Please design the left half of a toy dog's tail: short, with a round end that curls forward. It is fixed and doesn't wag. The right half will be mirrored from yours and changed only where the two locate on each other.

The tail stands in the dog's back, on the seam between two body halves that close on it from the sides. Measure from the tail's root along its own axis, with the dog's middle plane as the side datum. The opening in the back is 11.4 mm across. Below it is a slot that reaches 6.1 mm to each side. At its outer end it is 13.52 mm long fore and aft and lies from 2.15 to 3.97 mm below the root; at the seam it is 13.65 mm long and lies from 2.09 to 4.03 mm below. Its roof isn't whole. At the rear it is the back's own wall; in front there is only a fin 1.1 mm thick, 3.35 mm ahead of the tail's axis, and the edge of the slot's end wall, 6.6 mm ahead of it. Above the back nothing limits you.

A child will lift the toy by it. The whole tail must take 90 N along its axis, so count on 45 N for your half. We need 200,000 a year.

Being lifted by the tail is the load that matters, so the body should hold it by shape and not by glue. A flange at the root reaches 6 mm out and lies in the slot under the back. It is 13.4 mm long at its tip and grows toward the seam with the slot. Beyond the round opening it has about 29 mm², but only about 7.5 mm² of that bears: 5 mm² under the back's wall at the rear, 1.5 mm² under the fin and 1 mm² under the front end wall. So 45 N gives about 6 MPa on average, far below the 40 MPa or so at which ABS yields.

ABS matches a glossy toy skin and takes cement. The half is injection moulded and opens at the middle plane. It is hollow, with a 1.3 mm wall, and open at the bottom, which avoids a thick lump that would sink.

The neck is 11 mm across, for the 11.4 mm opening. Two 1.8 mm pegs stand 3 mm past the seam, one in the neck and one in the round end. Two of them far apart stop the halves from turning on each other while the cement sets. Each stands on a 3.7 mm boss.

The model, in FreeCAD:

```python
"""Tail left, drawn from the side: X points to the dog's rear, Y up the tail's axis from its root, and Z from the middle plane to the dog's left."""

import math
import FreeCAD as App
import Part
from FreeCAD import Vector

DRAFT = 1
TAIL = [
    (-3.5, -5.5, 5.5, 5.5),
    (1, -5.5, 5.5, 5.5),
    (5, -5.5, 7, 5.5),
    (8, -4.5, 7.8, 5.4),
    (8.5, -9.5, 7.8, 5.6),
    (11.5, -12, 7.5, 6.1),
    (17, -11, 4.5, 6),
    (20.5, -7.5, 0, 3),
    (20.5, -3.5, -3.5, 0),
]
TAIL_WALL = 1.3
TAIL_FLANGE, TAIL_FLANGE_LEVELS = 13.4, (-3.9, -2.2)
TAIL_PEGS, PEG_D = [(-5, 14), (0.8, 3)], 1.8


def post(at, d, tip, root, draft=DRAFT):
    """A round post or cored hole along Z, d across at its tip and growing toward its root."""
    length = abs(root - tip)
    base, direction = Vector(at[0], at[1], tip), Vector(0, 0, root - tip)
    if draft:
        return Part.makeCone(d / 2, d / 2 + length * math.tan(math.radians(draft)), length, base, direction)
    return Part.makeCylinder(d / 2, length, base, direction)


def pin(at, d, tip, root, lead=0.3, draft=0):
    """A pin along Z, with a chamfered tip."""
    neck = tip + math.copysign(lead, root - tip)
    return post(at, d, neck, root, draft=draft).fuse(post(at, d - 2 * lead, tip, neck, draft=45))


def rib(xs, ys, tip, root, draft=DRAFT):
    """A rib or pocket along Z that spans xs and ys at its tip and grows toward its root."""
    grow = abs(root - tip) * math.tan(math.radians(draft))
    ends = []
    for z, more in ((tip, 0), (root, grow)):
        x1, x2, y1, y2 = xs[0] - more, xs[1] + more, ys[0] - more, ys[1] + more
        ends.append(Part.makePolygon([Vector(x1, y1, z), Vector(x2, y1, z), Vector(x2, y2, z), Vector(x1, y2, z), Vector(x1, y1, z)]))
    return Part.makeLoft(ends, True, True)


def around(middle, size):
    return middle - size / 2, middle + size / 2


def blend(rows, share):
    """The row at share (0 to 1) of the cubic spline that has rows as its control points."""
    spans = len(rows) - 3
    knots, at = [0, 0, 0, *range(spans + 1), spans, spans, spans], min(max(share, 0), 1) * spans
    first = min(int(at), spans - 1)
    near = list(rows[first : first + 4])
    for level in (1, 2, 3):
        for k in range(3, level - 1, -1):
            part = (at - knots[first + k]) / (knots[first + k + 4 - level] - knots[first + k])
            near[k] = [a + (b - a) * part for a, b in zip(near[k - 1], near[k])]
    return near[3]


def steps(start, end, count):
    return [start + (end - start) * k / count for k in range(count + 1)]


def skin(rows, shares, turns):
    """A solid lofted through closed sections of a form."""
    wires = []
    for share in shares:
        ring = [tail_form(rows, share, turn) for turn in turns[:-1]]
        curve = Part.BSplineCurve()
        curve.interpolate(Points=ring, PeriodicFlag=True, Parameters=turns)
        wires.append(Part.Wire([curve.toShape()]))
    return Part.makeLoft(wires, True, False, False, 8)


def tail_form(rows, share, turn):
    height, front, rear, half = blend(rows, share)
    return Vector((front + rear) / 2 + (rear - front) / 2 * math.sin(turn), height, half * math.cos(turn))


def tail_skin(wall=0.0):
    ends = [-wall, 0, 0, wall, wall, wall / 2, -wall / 2, -wall, -wall]
    rows = [(z + end, front + wall * (half > 0), rear - wall * (half > 0), max(half - wall, 0)) for (z, front, rear, half), end in zip(TAIL, ends)]
    return skin(rows, steps(0, 0.99, 30), steps(-math.pi, math.pi, 20))


room = tail_skin(TAIL_WALL)
for at in TAIL_PEGS:
    room = room.cut(post(at, PEG_D + 1.9, 0, 8))

half = tail_skin()
half = half.fuse(rib(around(0, TAIL_FLANGE), TAIL_FLANGE_LEVELS, TAIL_FLANGE / 2 - 0.7, -1))
half = half.cut(room)
half = half.common(Part.makeBox(40, 40, 20, Vector(-20, -10, 0)))
for at in TAIL_PEGS:
    half = half.fuse(pin(at, PEG_D, -3, 0))

result = half
Part.show(result)
```
